This side plate ties a coating doser together and lets the operator slide the cartridge in through it. Datum: the docking axis on the tool's underside, x toward the rear, y up.

- Cartridge: x = -30 to 44, y = 8.2 to 87.2. Its 16 mm neck points forward at y = 47.7, past the tool's front.
- The bottom plate's top is at y = 8; the cartridge slides in on it.
- M4 threads in top and bottom plate: x = -15, 60 and 215 at y = 4 and 118.
- M4 threads in the end plates: x = -34 and 236 at y = 25 and 97.

The piston pushes with up to 800 N at y = 47.7. The two side plates share it: each lower front screw is pulled forward with 274 N, each upper one with 126 N. The robot's roof lies at y = -50, and the next tool starts at x = 252. Resin and alcohol get on it. Ten a year.

The plate must carry the piston's pull round a large opening. I cut it by laser from 3 mm aluminium, 282 mm long, with ten 4.5 mm holes; nothing needs bending.

The window runs from x = -30.2 to 46 and from y = 8 to 88.7. Its lower edge is level with the bottom plate, so the cartridge slides straight in, with 1.5 mm to spare above and 2 behind. A notch 18 mm high leads from the window out through the front edge, for the neck.

The notch leaves the lower front screw on a strip 9.8 mm wide. It stands 17 mm above the window's lower edge: 274 x 17 / (3 x 9.8² / 6) = 97 MPa at the root. The 10 mm sill under the window is loaded higher, where the screw hole at x = -15 leaves only 3.75 mm below it and 1.75 mm above. The pull acts 22.8 mm above the middle of that section (203 mm⁴, 16.5 mm²), whose upper edge is 5.8 mm from it: 274 x 22.8 x 5.8 / 203 + 274 / 16.5 = 195 MPa. 6061-T6 yields at 240 MPa, so it bears both. Outer corners are rounded by 5 mm. Behind x = 100 the plate reaches down to y = -30, 20 mm clear of the roof.

CAD program (build123d, mm):

```python
"""Loading cheek: the doser's side plate with a window for the cartridge."""

from build123d import *

DOWN = (Align.CENTER, Align.CENTER, Align.MAX)
CUT = Mode.SUBTRACT
CLEAR = {2: 2.4, 3: 3.4, 4: 4.5, 5: 5.5, 6: 6.6, 8: 9}


def grid(xs, ys, z=0):
    return [Pos(x, y, z) for x in xs for y in ys]


def moved(frame, places):
    return [frame * place for place in places]


def holes(places, d, depth):
    with Locations(*places):
        Cylinder(d / 2, depth, align=DOWN, mode=CUT)


def block(x0, x1, y0, y1, z0, z1, mode=Mode.ADD):
    with Locations(((x0 + x1) / 2, (y0 + y1) / 2, (z0 + z1) / 2)):
        Box(abs(x1 - x0), abs(y1 - y0), abs(z1 - z0), mode=mode)


def outline(points, radius=0, plane=Plane.XY):
    """A sketch through these corners, rounded by radius."""
    with BuildSketch() as sketch:
        Polygon(*(points if area(points) > 0 else points[::-1]), align=None)
        if radius:
            fillet(sketch.vertices(), radius)
    return plane * sketch.sketch


def area(points):
    return sum(a[0] * b[1] - a[1] * b[0] for a, b in zip(points, points[1:] + points[:1])) / 2


def rectangle(x0, x1, y0, y1, radius=0, plane=Plane.XY):
    return outline([(x0, y0), (x1, y0), (x1, y1), (x0, y1)], radius, plane)


TOOL_T, CHEEK_T = 8, 3
DOSER_FRONT = -38
DOSER_BACK = 240
DOSER_H = 122
BARREL_X = 20
BARREL_D = 36
CARTRIDGE_L = 74
NECK_D = 16
BARREL_WALL = 1.5
CARTRIDGE_PLAY = 0.2
DOSER_AXIS = TOOL_T + CARTRIDGE_PLAY + BARREL_X + BARREL_D / 2 + BARREL_WALL
CARTRIDGE_AT = DOSER_FRONT + TOOL_T
DOSER_ALONG, DOSER_UP = (-15, 60, 215), (25, 97)
DOSER_SCREWS = grid(DOSER_ALONG, (TOOL_T / 2, DOSER_H - TOOL_T / 2)) + grid((DOSER_FRONT + TOOL_T / 2, DOSER_BACK - TOOL_T / 2), DOSER_UP)


def make_doser_cheek():
    with BuildPart() as cheek:
        extrude(outline([(DOSER_FRONT - 2, -2), (85, -2), (100, -30), (DOSER_BACK + 2, -30), (DOSER_BACK + 2, DOSER_H + 2), (DOSER_FRONT - 2, DOSER_H + 2)], 5), CHEEK_T)
        holes(moved(Pos(0, 0, CHEEK_T), DOSER_SCREWS), CLEAR[4], CHEEK_T)
    return cheek.part


top = DOSER_AXIS + BARREL_X + BARREL_D / 2 + 3
with BuildPart() as cheek:
    add(make_doser_cheek())
    extrude(rectangle(CARTRIDGE_AT - 0.2, CARTRIDGE_AT + CARTRIDGE_L + 2, TOOL_T, top, 0.5), CHEEK_T, mode=CUT)
    block(DOSER_FRONT - 5, CARTRIDGE_AT, DOSER_AXIS - NECK_D / 2 - 1, DOSER_AXIS + NECK_D / 2 + 1, 0, CHEEK_T, CUT)

result = cheek.part
```
